A drone's outer wings slide on to a carbon tube that sticks out of the centre section. Inside each outer wing, something has to guide that tube and pass its load to the ribs. That is this part.

The carbon tube is 20 mm across and reaches 197.5 mm into the wing, measured from the root face. Three plywood ribs hold your part: from 0 to 4 mm, at 100 mm, and ending at 198 mm, where another rib stops the tube. Their holes will be cut to suit you and glued. The second and third ribs are 3 mm thick. Beside each end rib, a nylon cradle 60 mm long is also glued to your part's rear side and ties it to the spar. The skins leave 25 mm for it.

At 3.5 g the wing brings 90 N and 32 N m to the root. The tube therefore bears mostly at the two ends, with about 160 N at the outer one and 250 N at the root. Crews fit and remove the wing by hand at every outing, for years, sometimes with grit about. It should weigh next to nothing. Two per aircraft, 200 a year.

What slides here is carbon, in and out at every outing. Bare plywood edges would wear oval, and aluminium against carbon corrodes when damp. A phenolic laminate tube is hard, light and bonds well to plywood, and it needs only sawing to length.

The bore is 20.2 mm. That lets a 20 mm tube slide by hand with little rattle: over 198 mm the play lets the wing tilt by only 0.2 / 198, about 0.06°.

Outside it is 22 mm, a wall of 0.9 mm, which leaves room for glue and rib inside the 25 mm between the skins. The wall can be thin because the ribs back it where the tube presses: even if the 4 mm root rib takes all 250 N, over 20 mm of width that is 3.1 MPa, and 160 N on the 3 mm outer rib is 2.7 MPa. Laminate and plywood both bear several times that.

At 198 mm long it runs from the root face to the rib that stops the tube, so all three ribs hold it.

CAD program (OpenSCAD, mm):

```openscad
// Main outer sleeve. It lies along z with its middle at the origin, so the wing's root face is 99 mm away, at either end.

$fn = 96;

eps = 0.01;

boom_y = 425;
saddle_w = 40;
outer_root = boom_y + saddle_w / 2;
joiner_d = 20;  // outside of the main carbon tube, which is bonded into the centre wing
joiner_play = 0.2;
sleeve_end = 643;
sleeve_over = 2;

module tube(d, bore, length) {
    difference() {
        cylinder(d = d, h = length, center = true);
        cylinder(d = bore, h = length + 2 * eps, center = true);
    }
}

tube(joiner_d + sleeve_over, joiner_d + joiner_play, sleeve_end - outer_root);
```
